This part links a worm wheel above a robot's deck to the hub below it. From the hub's top face, z = 0: the hub has a 40 mm centring hole and six M8 screws on a 146 mm circle, in pairs 14° apart about 0° and ±123.5°, through 8 mm of plate. A crossed roller bearing, 80 x 165 x 22 mm, has its underside at z = 22 and ten M5 threads on a 97 mm circle in its inner ring; its outer ring starts at 124 mm. The housing's bore is 165 mm below the bearing, from z = 10 up, and 78 mm above it. An encoder ring with a 40 mm bore occupies z = 97 to 115. The wheel sits at z = 117 on a shim, with a 12 mm bore and four M6 screws and four 6 mm dowels on a 28 mm circle. Peak torque is 300 N m, and the hub tips with 1.6 kN m. Rain comes from below; 30 a year.

The tipping moment sets the flange: on six M8 screws at 73 mm radius it pulls with about 7.6 kN on one, held by 12 mm of thread in the part. Torque sets the top: four dowels at 14 mm radius carry 5.4 kN each, or 81 MPa over 11 mm of depth. Both favour 7075-T6, and nothing here is welded. The tipping moment also pulls with 6.6 kN on one of the ten M5 screws that hold the part to the bearing, or 465 MPa. The robot's usual stainless A2-70 screws yield at 450 MPa, so these ten are of class 10.9, which yields at 940 MPa, and zinc-flaked. Tightened to 8 N m, each clamps with about 9 kN, more than the pull. That is done before the hub goes on, as its plate covers their heads.

Everything is round about one axis, so it is turned from bar, and only the holes follow on the mill and in a jig. The flange is 164 mm across and 15 mm thick. It enters the housing's bore with 0.5 mm of gap all round and keeps most of the rain out.

A 112 mm land lifts the bearing, so that only the inner ring touches. An 8 mm high pilot centres it. Above that the shaft is 48 mm, with a shoulder at z = 97 for the encoder. Below its holes, the 40 mm end sees 300 N m at 24 MPa in shear.

The model, in CadQuery:

```python
"""Slew spindle."""

import cadquery as cq
import math

BOTH = (-1, 1)


def polar(r, angle):
    return r * math.cos(math.radians(angle)), r * math.sin(math.radians(angle))


def circle_of(d, count, start=0):
    return [polar(d / 2, start + 360 * k / count) for k in range(count)]


PITCH = {3: 0.5, 4: 0.7, 5: 0.8, 6: 1, 8: 1.25, 10: 1.5, 12: 1.75, 16: 2}
CLEAR = {3: 3.4, 4: 4.5, 5: 5.5, 6: 6.6, 8: 9, 10: 11}
SPOT = {3: 6, 4: 8, 5: 10, 6: 11}  # counterbores
BREAK = 0.5  # lead-in chamfers
SLIP, PRESS = 0.03, 0.02  # play of the wheel's pilot, taken off the shaft; interference of dowel holes
FLOOR_Z = 1474
FLOOR_T = 12
DECK_Z = FLOOR_Z + FLOOR_T
SLEW_BORE, SLEW_OD, SLEW_B, SLEW_TRACK = 80, 165, 22, 124  # crossed roller bearing
SLEW_INNER = circle_of(97, 10, 18)
DRUM_SEAT = 32
SPINDLE_Z, SPINDLE_FLANGE_T, SPINDLE_D, HUB_PILOT, WHEEL_PILOT = 1398, 15, 40, 40, 12
WORM_HEIGHT = 32
BED_T = 9
BED_Z = DECK_Z + BED_T
WORM_WHEEL_B = 24
WORM_WHEEL_Z = BED_Z + WORM_HEIGHT - WORM_WHEEL_B / 2
WHEEL_SCREWS, WHEEL_DOWELS, WHEEL_SHIM_T = circle_of(28, 4, 45), circle_of(28, 4), 0.5
LEG_SPREAD = 67
HUB_BOLTS = [polar(73, a + s * 7) for a in (0, 90 + LEG_SPREAD / 2, -90 - LEG_SPREAD / 2) for s in BOTH]


def turned(steps):
    """Revolves a half section of (diameter, z) corners, counter-clockwise, and breaks its square outer edges."""
    corners = [cq.Vector(d / 2, z) for d, z in steps]
    outline = []
    for k, corner in enumerate(corners):
        before, after = corner - corners[k - 1], corners[(k + 1) % len(corners)] - corner
        if corner.x and before.normalized().cross(after.normalized()).z > 0.99 and min(before.Length, after.Length) > 2 * BREAK:
            outline += [corner - before.normalized() * BREAK, corner + after.normalized() * BREAK]
        else:
            outline.append(corner)
    return cq.Workplane("XZ").polyline([(p.x, p.y) for p in outline]).close().revolve(360, (0, 0, 0), (0, 1, 0))


RING_SEAT = FLOOR_Z - DRUM_SEAT - SLEW_B - SPINDLE_Z
SPINDLE_TOP = WORM_WHEEL_Z - WHEEL_SHIM_T - SPINDLE_Z

flange, shoulder = SLEW_OD - 1, BED_Z - SPINDLE_Z
spindle = turned([
    (0, -5), (HUB_PILOT - 0.1, -5), (HUB_PILOT - 0.1, 0), (flange, 0), (flange, SPINDLE_FLANGE_T), (SLEW_TRACK - 12, SPINDLE_FLANGE_T), (SLEW_TRACK - 12, RING_SEAT),
    (SLEW_BORE - 0.01, RING_SEAT), (SLEW_BORE - 0.01, RING_SEAT + 8), (SPINDLE_D + 8, RING_SEAT + 8), (SPINDLE_D + 8, shoulder), (SPINDLE_D - 0.02, shoulder),
    (SPINDLE_D - 0.02, SPINDLE_TOP), (WHEEL_PILOT - SLIP, SPINDLE_TOP), (WHEEL_PILOT - SLIP, SPINDLE_TOP + 6), (0, SPINDLE_TOP + 6),
])
spindle = (
    spindle.copyWorkplane(cq.Workplane("XY"))
    # for screws of class 10.9, zinc-flaked, tightened to 8 N m; A2-70 would yield
    .pushPoints(SLEW_INNER).circle(SPOT[5] / 2).cutBlind(6)
    .pushPoints(SLEW_INNER).circle(CLEAR[5] / 2).cutBlind(RING_SEAT)
    .pushPoints(HUB_BOLTS).circle(8 / 2).cutBlind(SPINDLE_FLANGE_T)
)
spindle = (
    spindle.copyWorkplane(cq.Workplane("XY", origin=(0, 0, SPINDLE_TOP)))
    # Blind tapped holes, drilled three pitches deeper than the thread.
    .pushPoints(WHEEL_SCREWS).circle(6 / 2).cutBlind(-12)
    .pushPoints(WHEEL_SCREWS).circle((6 - PITCH[6]) / 2).cutBlind(-(12 + 3 * PITCH[6]))
    .pushPoints(WHEEL_DOWELS).circle((6 - PRESS) / 2).cutBlind(-11)
    .pushPoints(WHEEL_DOWELS).circle(5.8 / 2).cutBlind(-13)
)

result = spindle
```
